Ten pivots of a wooden teaching lift use the same bush, so we need 50,000 a year. At each pivot one plywood member turns against another, and the bush must let it turn without the screw working loose.

The turning member is 9.8 to 10.2 mm thick, with a 10.3 mm hole. It needs at least 0.3 mm of end play. The fixed member lies beneath it, at least 9.8 mm thick, with a 2.5 mm pilot. The screw is 3.5 mm thick and 19 mm long under a head 6.6 mm across and 2.9 mm high. Its point must not come through, and its head must not stand proud, because hands and other parts pass by.

Load across the pivot is 62 N at most, over a swing of 75°. Screw tension can reach 400 N. It runs dry, indoors.

If the screw clamps a sleeve longer than the turning board is thick, the board stays free. So the sleeve is 10.8 mm long: 10.2 mm of board and 0.6 mm of play, of which bedding takes up to 0.2 mm. Its end presses on the fixed member with about 55 mm², which is 7 MPa at 400 N.

PA6 runs dry on wood, and the volume suits injection moulding. The 10 mm sleeve has 0.3 mm of play in its hole. At 62 N it bears on the board with about 0.6 MPa.

A flange of 15 mm, 3 mm thick, keeps the board on. The head sits in a cup 7.4 mm wide and 3.5 mm deep, 0.6 mm below the face. From the cup's floor the screw enters the fixed member by 8.7 mm. Bedding adds up to 0.2 mm and the screw's length tolerance up to 0.8 mm, which makes 9.7 mm, so the point stays inside a 9.8 mm board. A cup 4 mm deep would let the screw in by up to 10.2 mm, and its point could come through by 0.4 mm.

For the mould, sleeve and bore have 0.5° of draft and the cup 2°. The sleeve's tip is chamfered to find its hole.

The part in CadQuery (millimetres):

```python
"""Pivot bush."""

import math
import cadquery as cq

PLY = 10
PLY_TOL = 0.2  # calibrated laser plywood, bought and gauged to plus or minus this
BUSH_FLANGE_D, BUSH_FLANGE_T, BUSH_EDGE_R = 15, 3, 0.8
BUSH_CUP_D, BUSH_CUP_DEPTH = 7.4, 3.5  # at 4 deep, the longest screw would come through the thinnest board
BUSH_D, BUSH_BORE, BUSH_LEAD = 10, 3.7, 0.3
BUSH_DRAFT, CUP_DRAFT, BUSH_ROOT_R = 0.5, 2, 0.3
BUSH_FLOAT = 0.6  # end play on the thickest board, of which the sleeve's bedding takes 0.1 to 0.2
BUSH_L = PLY + PLY_TOL + BUSH_FLOAT


def corner(point):
    return cq.selectors.NearestToPointSelector((*point, 0))


length = BUSH_L

slope, cup_slope = math.tan(math.radians(BUSH_DRAFT)), math.tan(math.radians(CUP_DRAFT))
seat = BUSH_FLANGE_T - BUSH_CUP_DEPTH
rim = (BUSH_FLANGE_D / 2 - BUSH_FLANGE_T * cup_slope, BUSH_FLANGE_T)
mouth, tip = (BUSH_CUP_D / 2, BUSH_FLANGE_T), (BUSH_D / 2 - length * slope, -length)
root, cup_floor = (BUSH_D / 2, 0), (BUSH_CUP_D / 2 - BUSH_CUP_DEPTH * cup_slope, seat)
bore_end = (BUSH_BORE / 2 + (length + seat) * slope, -length)

section = (
    cq.Sketch()
    .polygon([bore_end, tip, root, (BUSH_FLANGE_D / 2, 0), rim, mouth,
              cup_floor, (BUSH_BORE / 2, seat), bore_end])
    .vertices(corner(rim) + corner(mouth)).fillet(BUSH_EDGE_R).reset()
    .vertices(corner(root) + corner(cup_floor)).fillet(BUSH_ROOT_R).reset()
    .vertices(corner(tip)).chamfer(BUSH_LEAD).reset()
)
bush = cq.Workplane("XZ").placeSketch(section).revolve(360, (0, 0, 0), (0, 1, 0))

result = bush
```
